Please design the right-hand stile of a five-rung leaning ladder whose head narrows to a point. Heights are from the stile's lower end, x from the ladder's middle.

- The stile starts at x = 210 and leans inward by 1.5° past the rungs.
- Rungs cross it at 248, 528, 808, 1,088 and 1,368 mm along it. They are level D-shaped tubes, 30 mm wide, round below, with a flat tread 13.5 mm above centre, tipped 20° to the front. They must not turn.
- A head plate lies on its back, with 4 mm rivets at (65.9, 2,171.5) and (60.8, 2,196.5).
- A coupling 69 mm wide lies on its inner face. Its 5 mm rivets are 21, 96 and 171 mm up, 26.5 mm either side of centre, with two more on centre at 21 and 171. A 12 mm bolt enters at 186.
- Plugs close both ends; a 4.2 mm screw enters the lower one from behind, 8 mm up.

Bending at the coupling is 480 Nm, 830 at proof. Outdoor use; 6,000 a year.

The rivets at the head lie on a line that leans 11.5°, while the rungs need 1.5°, so the stile bends once by 10°, at 1,680 mm. That is well above the last rung hole. The bend radius is 300 mm, twelve times the stile's width.

An extruded 6061-T6 box suits a long part with plugged ends. It is 73 mm deep, to seat the 69 mm coupling, and 25 mm wide, with 1.5 mm broad walls and 1.75 mm narrow ones, where bending is highest. At a rung hole the modulus is about 4,900 mm³: 98 MPa in use and 169 at proof, against a yield of 240.

The rung holes are milled through both broad walls in the rung's own D shape, so it can't turn. They are 0.55 mm larger a side, because the rung enters 1.5° off square; expanding the rung takes this up. Rivet holes are drilled 0.1 mm over size, and the bolt gets 14 mm. The bar is aged after bending.

CAD program (FreeCAD, mm):

```python
"""Right stile."""

import FreeCAD as App
import Part
from FreeCAD import Vector
from math import cos, radians, sin, tan

LEAN = 20  # from upright; the treads lie level at this lean
STILE_W, STILE_D, STILE_R = 25, 73, 2.5
STILE_WALL, STILE_EDGE = 1.5, 1.75  # broad walls and reinforced narrow ones
FOOT_SPAN = 420  # between the middles of the stiles
TAPER = 1.5  # a side, so that the feet fit outside the tips of the section below
BEND, BEND_R = 10, 300  # bent over a mandrel, so with no dimple in the inner wall
LOWER_LEG, UPPER_LEG = 1680, 555  # below and above the bend
TIP_SLOPE = TAPER + BEND
RUNGS, RUNG_PITCH, FIRST_RUNG = 5, 280, 248
RUNG_SIZE = 30
RUNG_TOP = 13.5
RUNG_R = 3.5
RUNG_PLAY = 0.55  # a side in the stile's holes, for the taper; taken up as the rung is expanded
FOOT_SCREW_Z = 8
LOCK_AT = 186
LOCK_CLEAR = 14
RIVET_ROWS, RIVET_FIRST, RIVET_PITCH, RIVET_SPAN = 3, 21, 75, 53
HEAD_Z = 2184
HEAD_RIVET_PITCH = 25
RIVET_D = 5
HEAD_RIVET_D = 4
DRILLED_PLAY = 0.1
SCREW_HOLE = 4.5
BEND_X = FOOT_SPAN / 2 - LOWER_LEG * sin(radians(TAPER))
BEND_Z = LOWER_LEG * cos(radians(TAPER))
RUNG_HEIGHTS = [FIRST_RUNG + n * RUNG_PITCH for n in range(RUNGS)]
RIVET_HEIGHTS = [RIVET_FIRST + n * RIVET_PITCH for n in range(RIVET_ROWS)]
PLATE_RIVETS = [(side * RIVET_SPAN / 2, height) for side in (-1, 1) for height in RIVET_HEIGHTS]
CHANNEL_RIVETS = [(0, RIVET_HEIGHTS[0]), (0, RIVET_HEIGHTS[-1])]  # on the coupling's centre line
HEAD_RIVETS = [(BEND_X - (HEAD_Z + z - BEND_Z) * tan(radians(TIP_SLOPE)), z) for z in (-HEAD_RIVET_PITCH / 2, HEAD_RIVET_PITCH / 2)]
STILE = App.Placement(Vector(FOOT_SPAN / 2, 0, 0), App.Rotation(Vector(0, 1, 0), -TAPER))  # a stile's own frame: z up its lower leg, x outward
TIP = (-UPPER_LEG * sin(radians(BEND)), LOWER_LEG + UPPER_LEG * cos(radians(BEND)))  # x and z in the stile


def rounded_rectangle(width, depth, radius):
    """A wire round the origin, in the XY plane."""
    x, y = width / 2 - radius, depth / 2 - radius
    core = Part.makePolygon([Vector(-x, -y, 0), Vector(x, -y, 0), Vector(x, y, 0), Vector(-x, y, 0), Vector(-x, -y, 0)])
    return core.makeOffset2D(radius).Wires[0]


stile_outline = rounded_rectangle(STILE_W, STILE_D, STILE_R)
stile_bore = rounded_rectangle(STILE_W - 2 * STILE_WALL, STILE_D - 2 * STILE_EDGE, STILE_R - STILE_WALL)


def rung_hole(grow=RUNG_PLAY, tilt=LEAN):
    """The rung's D, tread up, grown all round, through both broad walls."""
    half, top = RUNG_SIZE / 2 + grow, RUNG_TOP + grow
    left, right = Vector(-STILE_W, -half, 0), Vector(-STILE_W, half, 0)
    outline = Part.Wire([
        *Part.makePolygon([left, Vector(-STILE_W, -half, top), Vector(-STILE_W, half, top), right]).Edges,
        Part.Arc(right, Vector(-STILE_W, 0, -half), left).toShape(),
    ])
    hole = Part.Face(outline).extrude(Vector(2 * STILE_W, 0, 0))
    top_edges = [e for e in hole.Edges if e.CenterOfMass.z > top - 0.01 and abs(e.CenterOfMass.x) < 0.01]
    return hole.makeFillet(RUNG_R + grow, top_edges).rotated(Vector(0, 0, 0), Vector(1, 0, 0), tilt)


def head_rivet_holes():
    """For the head plate's rivets, on the stile's back face."""
    places = [STILE.inverse().multVec(Vector(x, 0, HEAD_Z + z)) for x, z in HEAD_RIVETS]
    return [(p.x, p.z) for p in places]


def inner_hole(diameter, y, z):
    """Through the inner broad wall."""
    return Part.makeCylinder(diameter / 2, 2 * STILE_WALL, Vector(-STILE_W / 2, y, z), Vector(1, 0, 0))


def back_hole(diameter, x, z):
    """Through the back narrow wall."""
    return Part.makeCylinder(diameter / 2, 2 * STILE_WALL, Vector(x, STILE_D / 2, z), Vector(0, -1, 0))


setback = BEND_R * tan(radians(BEND / 2))  # from the corner to the ends of the bend
bend_start, bend_middle, bend_end = [
    Vector(BEND_R * (cos(radians(a)) - 1), 0, LOWER_LEG - setback + BEND_R * sin(radians(a)))
    for a in (0, BEND / 2, BEND)
]
path = Part.Wire([
    Part.LineSegment(Vector(0, 0, 0), bend_start).toShape(),
    Part.Arc(bend_start, bend_middle, bend_end).toShape(),
    Part.LineSegment(bend_end, Vector(TIP[0], 0, TIP[1])).toShape(),
])

stile = path.makePipeShell([stile_outline], True, False).cut(path.makePipeShell([stile_bore], True, False))

for height in RUNG_HEIGHTS:
    stile = stile.cut(rung_hole().translated(Vector(0, 0, height)))

holes = [inner_hole(RIVET_D + DRILLED_PLAY, y, z) for y, z in PLATE_RIVETS + CHANNEL_RIVETS]
holes.append(inner_hole(LOCK_CLEAR, 0, LOCK_AT))  # room for the locking bolt's nose
holes += [back_hole(HEAD_RIVET_D + DRILLED_PLAY, x, z) for x, z in head_rivet_holes()]
holes.append(back_hole(SCREW_HOLE, 0, FOOT_SCREW_Z))
stile = stile.cut(holes)

result = stile.removeSplitter()
Part.show(result)
```
